Beside the loading place of an assembly machine, a small column shows the seated operator a red and a green lamp for the part in front of it. It stands on a fixed plate, over a plug 48.8 mm square and 20 mm high with an M4 thread in its rear face, 10 mm up. The leads come up through the plug. The lamps fit 22 mm control holes. Each has a 29 mm bezel, reaches 36 mm behind the panel, and is held by a ring nut 29 mm across. An 18 x 12 mm legend belongs above each lamp. Work holders in front rise 80 mm above the same plate. A second column stands 72 mm away, centre to centre. A ribbed plastic plug, pressed in 12 mm deep, closes each column's top once the lamps are in. Indoor use, light knocks, four columns a year.

A square tube is housing, post and cable duct in one. I take 55 x 55 x 3 mm in 6063-T6, sawn to 276 mm and powder coated. Its 49 mm inside slips over the plug with 0.1 mm a side, holds the 36 mm lamp bodies and passes the ring nuts from the open ends. That 0.1 mm holds only for a bare tube of true size: powder adds 0.06 to 0.1 mm on each face, and an extruded tube can be some tenths of a millimetre tight. So I have the lowest 25 mm of the inside filed wherever it is tight, until it slips over the plug, and then masked before coating. That is 5 mm more than the plug's height, so no edge of powder meets the plug. The metal left bare is out of sight. Two columns at 72 mm keep 17 mm between them.

The lamp holes are 22.5 mm wide, at 173 and 225 mm. The lower bezel then starts at 158 mm, well above the 80 mm work holders. The 52 mm pitch leaves 23 mm between the bezels, enough for a legend 12 mm high.

A single 4.5 mm hole in the back, 10 mm up, takes the M4 screw into the plug. The operator sees no fastener, and the column lifts off after one screw.

CAD program (build123d, mm):

```python
"""Signal column."""

from collections import namedtuple
from build123d import *

BACK = Vector(0, 1, 0)
FRONT = Vector(0, -1, 0)
STANDING = (Align.CENTER, Align.CENTER, Align.MIN)
CLEARANCE = {4: 4.5, 5: 5.5, 6: 6.6, 8: 9, 10: 11}  # ISO 273 medium
COUNTERBORE = {4: 8, 5: 10, 6: 11, 8: 14}
SIGNAL = 55
SIGNAL_WALL = 3
SIGNAL_R = 4
SIGNAL_H = 276
SIGNAL_LAMPS = (225, 173)
PLUG_H = 20  # the lowest 25 of the inside is filed until it slips over the plug, then masked before coating
Bore = namedtuple("Bore", "at along d depth through tap thread pitch sink sink_depth cone reamed matched", defaults=(False, 0, 0, 0, 0, 0, 0, False, False))


def hole(at, along, d, wall):
    return Bore(Vector(at), along, d, wall, True)


def clear(at, along, m, wall, sunk=0):
    """A screw's clearance hole, counterbored so deep."""
    return Bore(Vector(at), along, CLEARANCE[m], wall, True, sink=COUNTERBORE[m] if sunk else 0, sink_depth=sunk)


def drill(holes):
    """Cuts the holes into the piece that is being built."""
    for kind in dict.fromkeys(h[2:] for h in holes):
        h = Bore(None, None, *kind)
        with Locations(*[Plane(g.at, z_dir=g.along) for g in holes if g[2:] == kind]):
            rim = max(h.sink, h.cone)
            floor = h.sink_depth - (rim - h.cone) / 2 if h.cone else h.sink_depth
            for d, depth in ((h.d, h.depth), (h.tap, h.thread), (h.sink, floor)):
                if d:
                    Cylinder(d / 2, depth, align=STANDING, mode=Mode.SUBTRACT)
            if h.cone:
                with Locations((0, 0, floor)):
                    Cone(rim / 2, h.d / 2, (rim - h.d) / 2, align=STANDING, mode=Mode.SUBTRACT)


SIGNAL_COLUMN_HOLES = [hole((0, -SIGNAL / 2, z), BACK, 22.5, SIGNAL_WALL) for z in SIGNAL_LAMPS] + [clear((0, SIGNAL / 2, PLUG_H / 2), FRONT, 4, SIGNAL_WALL)]
plane = Plane.XY
long = SIGNAL_H
holes = SIGNAL_COLUMN_HOLES
size = SIGNAL
wall = SIGNAL_WALL
r = SIGNAL_R

with BuildPart() as piece:
    with BuildSketch(plane):
        RectangleRounded(size, size, r)
        RectangleRounded(size - 2 * wall, size - 2 * wall, r - wall, mode=Mode.SUBTRACT)
    extrude(amount=long)
    drill(holes)

result = piece.part
```
